The front cover of a robot's base needs a fixing near the floor that can't be seen from outside. This part joins the cover's inside to the chassis plate.
- Datum: the cover's inner face. In plan it curves with a radius of 225 mm, and it leans outward by 11.5° as it rises.
- The part stands on the plate, which is 7.94 mm thick. A 3.5 mm thread-forming screw, 19 mm long, comes up through it 32 mm inside the cover.
- Load: 100 N pulling the cover away from the plate, on one part.
- 40 a year, indoors, with floor-washing water about.

One face has to follow a curve that also leans, which would need a shaped cutter path on every block. Powder-printed PA12 gives that face free and needs no tool for 40 pieces.

- The block is 24 mm wide and 16 mm high. Its outer face is part of a cone whose radius grows by 3.25 mm over the height, so the glue line stays even. About 384 mm² of glue carries 100 N at 0.26 MPa.
- It reaches 40 mm inward, 8 mm past the screw.
- A 2.8 mm pilot hole runs right through. Of the 19 mm screw, 11 mm bites.
- The middle is opened by 16 × 18 mm. The two 4 mm walls beside it see 100 N / 128 mm² = 0.8 MPa.

The part in CadQuery (millimetres):

```python
"""Shell block."""

import cadquery as cq

TAPPER_PILOT = 2.8
BLOCK = (24, 40, 16)
BLOCK_SCREW = 32

flare = 3.25

w, l, h = BLOCK
r = 225  # the cover's curve
cone = cq.Solid.makeCone(r - flare / 2, r + flare / 2, h, pnt=cq.Vector(0, -r, 0))
pocket = (
    cq.Workplane("XY")
    .center(0, -15)
    .rect(w - 8, 18)
    .extrude(h)
    .edges("|Z")
    .fillet(3)
)
block = (
    cq.Workplane("XY")
    .box(w, l + 5, h, centered=(True, True, False))
    .translate((0, 5 - l / 2 - 2.5, 0))
    .intersect(cq.Workplane(obj=cone))
    .faces(">Z")
    .workplane(origin=(0, 0, h))
    .pushPoints([(0, -BLOCK_SCREW)])
    .hole(TAPPER_PILOT)
    .cut(pocket)
)

result = block
```
